- This is the front half of a toy robot's shoulder ball, the left one as seen from the front. It closes the joint and helps to hold the arm together.
- Datum: centre of the ball, on the seam between front and rear.
- Rear arm: a half ball 23.6 across meets it at the seam. A socket at the centre, 4.6 across and 1 deep, takes a spigot. A 2.2 x 8 tapping screw comes through it from behind; its head seats 2.5 behind the seam.
- The rear arm's round plate, 13.6 across, stands 6.1 to 8.9 from the centre toward the torso, half of it in front of the seam.
- Front arm: a tongue 7.6 wide and 4.2 thick lies against the seam. It leaves outward, 32° below horizontal, and has a 4.7 eye at the centre.
- The torso's flat side is 9.0 from the centre. The shoulder turns 45° each way beside it.
- Pull: 67 N for 10 s. Drops: 0.9 m.
- 200,000 a year.

The cap must look like half a ball, clear the torso and trap the tongue with one screw. An ABS moulding does all of this and draws straight off to the front.

The shell has a radius of 11.8 and walls of about 1.5. It ends in a flat 8.9 from the centre, which leaves 0.1 to the torso. Its front is a flat disc 10.8 from the seam. That wall is 1.9 thick, so 1.5 remains under the 0.4 deep ring groove and slot.

A boss at the centre passes through the tongue's eye and enters the socket by 1. The screw reaches 6.5 into it, 4.7 of that with full thread. Under 67 N the threads see 67 / (π × 2.2 × 4.7) = 2.1 MPa.

A half-round opening of radius 6.9 fits over the plate, and a 7.9 slot over the tongue. Together they keep the cap from turning about its screw.

The part in FreeCAD (millimetres):

```python
"""Shoulder cap left, as seen from the front. The ball's centre lies at (-44.4, 0, 98.2); the front is toward -y, the torso toward +x, and z is up."""

import math
import FreeCAD as App
import Part
from FreeCAD import Vector

WALL = 1.5
DRAFT = 1
PIN_DRAFT = 0.6  # posts, ribs and bores that are deep
GAP = 0.1  # a side, round inserts and spigots
LEAD_IN = 0.3
SCREW_MEDIUM = 8
PILOT_D = 1.75
BOSS_D = 4.4
SPIGOT = 1
SHOULDER = (44.4, 98.2)
TORSO_SIDE = 35.4
PLATE_D = 13.6
PLATE_T = 2.8
BALL_R, BALL_FLAT_X = 11.8, TORSO_SIDE + 0.1
DISC_R, DISC_Y, DISC_RIM, DISC_SLOT = 8.3, 10.8, 0.8, (9.6, 3.4)
TONGUE_W = 7.6
TONGUE_T = 4.2
TONGUE_BEARING = -32

CENTRE = Vector(SHOULDER[0], 0, SHOULDER[1])
Y_AXIS = Vector(0, 1, 0)


def lean(length, draft=DRAFT):
    return abs(length) * math.tan(math.radians(draft))


def prism(x0, x1, z0, z1, y0, y1, by=0):
    """The rectangle, moved in by `by` at y0, drawn to y1 with draft."""
    wires = []
    for y, d in ((y0, by), (y1, by + lean(y1 - y0))):
        corners = [(x0 + d, z0 + d), (x1 - d, z0 + d), (x1 - d, z1 - d), (x0 + d, z1 - d)]
        wires.append(Part.makePolygon([Vector(x, y, z) for x, z in corners + corners[:1]]))
    return Part.makeLoft(wires, True, True)


def profile_points(points):
    """Points of (r, y) beside the shoulder's axis."""
    return [CENTRE + Vector(0, y, r) for r, y in points]


def lathe(wire):
    """A closed profile, revolved about the shoulder's axis."""
    return Part.Face(wire).revolve(CENTRE, Y_AXIS, 360)


def ball(by=0):
    r, past = BALL_R - by, by / 10
    rim_r = DISC_R - by
    rim_y = -math.sqrt(r**2 - rim_r**2)
    disc_y = -(DISC_Y - by - (0.4 if by else 0))
    half = math.atan2(-rim_y, rim_r) / 2
    arc = Part.Arc(*profile_points([(r, 0), (r * math.cos(half), -r * math.sin(half)), (rim_r, rim_y)]))
    points = [(rim_r, rim_y), (rim_r - 0.2, disc_y), (0, disc_y), (0, past)]
    if by:
        points.append((r, past))
    points.append((r, 0))
    outline = Part.makePolygon(profile_points(points))
    solid = lathe(Part.Wire([arc.toShape()] + outline.Edges))
    return solid.common(prism(BALL_FLAT_X, 70, 80, 120, 0.2, -15, by))


def shoulder_cap_skin():
    r = DISC_R - DISC_RIM
    groove = [(r - 0.9, -DISC_Y - 0.1), (r - 0.4, -DISC_Y + 0.4), (r - 0.1, -DISC_Y + 0.4), (r, -DISC_Y - 0.1)]
    ring = lathe(Part.makePolygon(profile_points(groove + groove[:1])))
    length, width = DISC_SLOT
    slot = Part.makeBox(length, 0.8, width, CENTRE + Vector(-length / 2, -DISC_Y - 0.4, -width / 2))
    return ball().cut(ring).cut(slot.rotated(CENTRE, Y_AXIS, 45))


def tongue(y0, y1, by=0):
    """The front arm's tongue, from the shoulder's screw outward; a negative `by` widens it into its slot."""
    x, z = SHOULDER
    half = TONGUE_W / 2 - by
    bar = prism(x, x + BALL_R + 1.5, z - half, z + half, y0, y1)
    return bar.rotated(CENTRE, Y_AXIS, -TONGUE_BEARING)


def screw_boss():
    """The boss, from inside the disc's wall to its tip past the seam."""
    root_y = -10
    length = SPIGOT - root_y
    return Part.makeCone(BOSS_D / 2 + lean(length, PIN_DRAFT), BOSS_D / 2, length, CENTRE + Vector(0, root_y, 0), Y_AXIS)


def pilot_hole(depth):
    """The boss's cored hole, with a lead-in at the mouth and draft below the seam."""
    mouth = PILOT_D / 2 + lean(SCREW_MEDIUM / 2, PIN_DRAFT)
    end = mouth - lean(depth, PIN_DRAFT)
    seam = mouth - (mouth - end) * (SPIGOT - LEAD_IN) / (depth - LEAD_IN)
    points = [
        (0, SPIGOT),
        (mouth + LEAD_IN, SPIGOT),
        (mouth, SPIGOT - LEAD_IN),
        (mouth, 0),
        (seam, 0),
        (end, SPIGOT - depth),
        (0, SPIGOT - depth),
    ]
    return lathe(Part.makePolygon(profile_points(points + points[:1])))


def make_shoulder_cap_right():
    plate = Part.makeCylinder(PLATE_D / 2 + GAP, PLATE_T + 1.5, Vector(TORSO_SIDE - 1, 0, SHOULDER[1]), Vector(1, 0, 0))
    cap = shoulder_cap_skin().cut(ball(WALL))
    cap = cap.cut(plate)
    cap = cap.cut(tongue(0.1, -TONGUE_T - GAP, -1.5 * GAP))
    cap = cap.fuse(screw_boss()).cut(pilot_hole(9))
    return cap.removeSplitter()


part = make_shoulder_cap_right()

result = part.mirror(Vector(0, 0, 0), Vector(1, 0, 0))
Part.show(result)
```
